An action camera of up to 160 g rides on top of a quadcopter, and this part joins it to the 2 mm top plate. Four M3 screws, with heads 5.7 mm across, stand on a 28 mm square and also hold the top plate down, so they must stay tight. The camera brings the standard hinge: two fingers that need 3.2 mm gaps between three 3 mm prongs, and an M5 bolt with a hexagon nut 8 mm across flats. The hinge axis runs across the craft and needs at least 10 mm of height above the plate for the fingers to swing. The nut mustn't drop out while the bolt is removed. Motor vibration should reach the camera as little as possible. Output is 1,500 a year.

A soft body between plate and camera is the simplest damper, so base and prongs are one TPU moulding. How much vibration it takes out is still to be tested. Soft plastic would let the screws slacken, so each passes through a metal sleeve 2.5 mm long, pressed into a 4.3 mm hole. The seat round it is 2.8 mm thick. The screw squeezes it by 0.3 mm, then clamps the plate through metal.

The hinge axis is 11.7 mm above the plate and 5.5 mm ahead of the screws' centre. The prongs have a 7 mm radius at the top and slope down behind to a long root on the 4.5 mm base, which stiffens them fore and aft. The gaps between them taper for the mould. If they were 3.1 mm wide at the floor, they would reach the fingers' 3.2 mm only 8.8 mm above the plate, so they start at 3.2 mm and widen to 3.5 mm at the top. The prongs are 3 mm thick at the floor of the gaps and thin toward the top, to 2.7 mm in the middle one and 2.8 mm in the outer two. The bolt draws the soft prongs together on the fingers.

A boss on the left prong holds a hexagon pocket, 7.7 mm across flats, that grips the 8 mm nut. The bolt hole is 5.3 mm. The mould parts under the base, and two slides form the prongs' outer faces, the bosses, the pocket and the bolt hole.

CAD program (FreeCAD, mm):

```python
"""Camera mount."""

import math
import FreeCAD as App
import Part
from FreeCAD import Vector

BUTTON = {2: (3.5, 1.3, 1.3, 0.8), 2.5: (4.7, 1.4, 1.5, 0.9), 3: (5.7, 1.65, 2, 1.04)}
lead_in = 0.4
draft_angle = 0.6  # the TPU pieces are moulded, as the shop's printer takes no TPU
bush_grip = 0.2
mount_pitch = 28  # the action camera base's standard pattern
mount_t, mount_seat, mount_corner, mount_waist, mount_land, mount_bevel = 4.5, 2.8, 4.2, 2.7, 3, 1.2
mount_bush_d = 4.5
prong_t, prong_gap, prong_r, prong_x, prong_z, prong_tail, prong_edge_r = 3, 3.2, 7, -5.5, 11.7, 15, 0.5
boss_d, nut_boss, head_boss, m5_clear = 12, 2.8, 1.3, 5.3
m5_nut, nut_grip, nut_deep = 8, 0.3, 3.6  # the pocket grips an ISO 4032 M5 nut while the bolt is out

slope = math.tan(math.radians(draft_angle))


def rounded(corners, z, inset):
    """A wire at z inside counterclockwise corners (x, y, radius), drawn in by inset."""
    points = [Vector(x, y, z) for x, y, r in corners]
    arcs = []
    for i, p in enumerate(points):
        a = (p - points[i - 1]).normalize()
        b = (points[(i + 1) % len(points)] - p).normalize()
        na, nb = Vector(0, 0, 1).cross(a), Vector(0, 0, 1).cross(b)
        corner = p + (na + nb) * (inset / (1 + na.dot(nb)))
        turn = 1 if a.cross(b).z > 0 else -1
        radius = corners[i][2] - turn * inset
        reach = radius * math.tan(a.getAngle(b) / 2)
        start, end = corner - a * reach, corner + b * reach
        center = start + na * (turn * radius)
        middle = center + (corner - center).normalize() * radius
        arcs.append((start, middle, end))
    edges = []
    for i, (start, middle, end) in enumerate(arcs):
        edges.append(Part.LineSegment(arcs[i - 1][2], start).toShape())
        edges.append(Part.Arc(start, middle, end).toShape())
    return Part.Wire(edges)


prongs_w = 3 * prong_t + 2 * prong_gap


def hexagon(flat, y):
    """A hexagon around the bolt at y, with flat from its centre to a side."""
    r = flat / math.cos(math.radians(30))
    points = [Vector(prong_x + r * math.sin(math.radians(a)), y, prong_z + r * math.cos(math.radians(a)))
              for a in range(0, 360, 60)]
    return Part.makePolygon(points + points[:1])


def nut_pocket():
    seat = -prongs_w / 2 - nut_boss
    flat = (m5_nut - nut_grip) / 2
    return Part.makeLoft([hexagon(flat + lead_in, seat),
                          hexagon(flat, seat + lead_in),
                          hexagon(flat - (nut_deep - lead_in) * slope, seat + nut_deep)], True, True)


def make_prong():
    def at(x, z):
        return Vector(x, -prongs_w / 2, z)

    def on_crown(angle):
        a = math.radians(angle)
        return at(prong_x + prong_r * math.cos(a), prong_z + prong_r * math.sin(a))

    foot, tail = at(prong_x - prong_r - 0.2, mount_t), at(prong_x + prong_tail, mount_t)
    front = Part.LineSegment(foot, on_crown(180))
    crown = Part.Arc(on_crown(180), on_crown(111), on_crown(42))
    back = Part.LineSegment(on_crown(42), tail)
    bottom = Part.LineSegment(tail, foot)
    wire = Part.Wire([c.toShape() for c in (front, crown, back, bottom)])
    return Part.Face(wire).extrude(Vector(0, prongs_w, 0))


def is_prong_edge(e):
    middle = e.valueAt((e.FirstParameter + e.LastParameter) / 2)
    return (e.BoundBox.YLength < 0.5 and abs(middle.y) < prongs_w / 2 + 0.01 and middle.z > mount_t + 1
            and math.hypot(middle.x - prong_x, middle.z - prong_z) > prong_r - 0.1)


def make_camera_mount():
    edge = mount_pitch / 2 + mount_corner
    far, near = edge + 1, edge - mount_waist - 0.6
    corners = [(-far, -far, mount_corner), (0, -near, 45), (far, -far, mount_corner), (near, 0, 45),
               (far, far, mount_corner), (0, near, 45), (-far, far, mount_corner), (-near + 1.5, 0, 30)]
    bevel_z = mount_t - mount_bevel
    base = Part.makeLoft([rounded(corners, 0, 0),
                          rounded(corners, bevel_z, bevel_z * slope),
                          rounded(corners, mount_t, mount_t * slope + mount_bevel)], True, True)

    bosses = []
    for side, rise in ((-1, nut_boss), (1, head_boss)):
        bosses.append(Part.makeCone(boss_d / 2, boss_d / 2 - rise * math.tan(math.radians(4)), rise,
                                    Vector(prong_x, side * prongs_w / 2, prong_z), Vector(0, side, 0)))
    mount = base.multiFuse([make_prong()] + bosses).removeSplitter()

    z0, z1 = prong_z - prong_r - 0.7, prong_z + prong_r + 1
    low = prong_gap / 2  # narrowest at its floor
    high = low + (z1 - z0) * slope
    for y in (-(prong_t + prong_gap) / 2, (prong_t + prong_gap) / 2):
        profile = Part.makePolygon([Vector(-2 * edge, y - low, z0), Vector(-2 * edge, y + low, z0),
                                    Vector(-2 * edge, y + high, z1), Vector(-2 * edge, y - high, z1),
                                    Vector(-2 * edge, y - low, z0)])
        mount = mount.cut(Part.Face(profile).extrude(Vector(4 * edge, 0, 0)))
    mount = mount.makeFillet(prong_edge_r, [e for e in mount.Edges if is_prong_edge(e)])

    bolt = Part.makeCylinder(m5_clear / 2, prongs_w + nut_boss + head_boss,
                             Vector(prong_x, -prongs_w / 2 - nut_boss, prong_z), Vector(0, 1, 0))
    mount = mount.cut(bolt).cut(nut_pocket())

    land_r = mount_land * math.hypot(1, 1) + BUTTON[3][0] / 2 + 0.4
    land_h = mount_t + 1 - mount_seat
    land_at, bush_at = mount_pitch / 2 + mount_land, mount_pitch / 2
    for sx in (-1, 1):
        for sy in (-1, 1):
            land = Part.makeCone(land_r, land_r + land_h * math.tan(math.radians(20)), land_h,
                                 Vector(sx * land_at, sy * land_at, mount_seat))
            hole = Part.makeCylinder((mount_bush_d - bush_grip) / 2, mount_t + 2,
                                     Vector(sx * bush_at, sy * bush_at, -1))
            mount = mount.cut(land).cut(hole)
    return mount


result = make_camera_mount()
Part.show(result)
```
